A roller bearing's cage is a comb that slides between the rollers from one side. Needed: the part that closes its open side, 200,000 a year.

- Datum: the flat ends of the comb's 13 bars, which lie between 43.0 and 51.2 mm in diameter. The rollers' ends run just below this plane.
- On each bar, centred on a 47.1 mm circle, stands a tenon 2.8 mm (radial) × 1.6 mm and 0.5 mm high. On it is a stud of 2 × 1.3 mm that ends at 2.3 mm. Both have R0.1 roots.
- The comb is PA6-GF30 and is joined by ultrasonic welding at the studs. No melt may reach the rollers.
- The rollers push the bars sideways; the welds should not carry this.
- The bearing's side face is at 2.9 mm, and nothing may stand out of it.
- Around the part is a steel rib of 52.5 mm bore, to be cleared by 0.3 mm a side.
- Gear oil, up to 100 °C.

To weld to the comb, the cover is moulded in the same PA6-GF30. It is a flat ring, 42.6 to 51.6 mm across, which covers the bars' ends and clears the rib by 0.45 mm a side. At 2.43 mm thick it stays about 0.5 mm below the bearing's face.

Thirteen sockets of 2.8 × 1.6 mm fit the tenons without play, so these take the sideways push. A 0.1 mm chamfer at each mouth clears the tenon's root radius.

Beyond each socket a hole of 1.7 × 1.0 mm is 0.3 mm smaller than the stud, and this overlap melts as the cover is pressed down. The sockets are 1 mm deep, twice the tenon's height. The closed space left over holds about 0.8 mm³, against about 0.6 mm³ of melt, so the flash stays inside.

On the outer face, round recesses 2.8 mm across and 0.5 mm deep keep the studs' ends about 0.1 mm below the surface. All openings are cored along the axis.

CAD program (CadQuery, mm):

```python
"""Cage cover. Z = 0 is halfway along the rollers; the flat ends of the comb's bars are at POCKET_L / 2, or 5.075 mm."""

from math import radians, tan
import cadquery as cq

ROLLERS = 13
ROLLER_L = 10
CAGE_BORE = 42.6
CAGE_D = 51.6
CAGE_W = 15
CAGE_EDGE = 0.4
DRAFT = 1
POCKET_L = ROLLER_L + 0.15  # short, so that a half-supported roller tips little
STUD_CIRCLE = 47.1
TENON_L, TENON_W, TENON_H = 2.8, 1.6, 0.5  # fits its socket without play
FLASH_TRAP, TRAP_CORNER = 0.5, 0.2  # this depth holds 1.3 times the melt
STUD_L, STUD_W = 2, 1.3
STUD_H = 2.3
STUD_ROOT = 0.1
MELT = 0.3  # shear joint: the stud's hole is smaller by this much
RECESS_D, RECESS_DEPTH, RECESS_CORNER = 2.8, 0.5, 0.3  # the stud's end lies sunk in it


def studs(z):
    """The places of the studs at this height, one on each bar."""
    return cq.Workplane("XY", origin=(0, 0, z)).polarArray(STUD_CIRCLE / 2, 180 / ROLLERS, 360, ROLLERS)


face, underside = CAGE_W / 2, POCKET_L / 2
inside, outside = CAGE_BORE / 2, CAGE_D / 2
lean = (face - underside) * tan(radians(DRAFT))

cover = (
    cq.Workplane("XZ")
    .polyline([(inside, face), (outside, face), (outside - lean, underside), (inside + lean, underside)])
    .close()
    .revolve(360, (0, 0, 0), (0, 1, 0))
    .faces(">Z")
    .edges()
    .fillet(CAGE_EDGE)
)

recesses = studs(face).circle(RECESS_D / 2).extrude(-RECESS_DEPTH).faces("<Z").edges().fillet(RECESS_CORNER)
sockets = (
    studs(underside)
    .slot2D(TENON_L, TENON_W)
    .extrude(TENON_H + FLASH_TRAP)
    .faces(">Z")
    .edges()
    .fillet(TRAP_CORNER)
)
stud_holes = studs(underside).slot2D(STUD_L - MELT, STUD_W - MELT).extrude(STUD_H)
cover = cover.cut(recesses).cut(sockets).cut(stud_holes)

# the mouths of the sockets, without the long edges of the ring
cover = cover.faces("<Z").edges().filter(lambda edge: edge.Length() < 2 * TENON_L).chamfer(STUD_ROOT)

result = cover
```
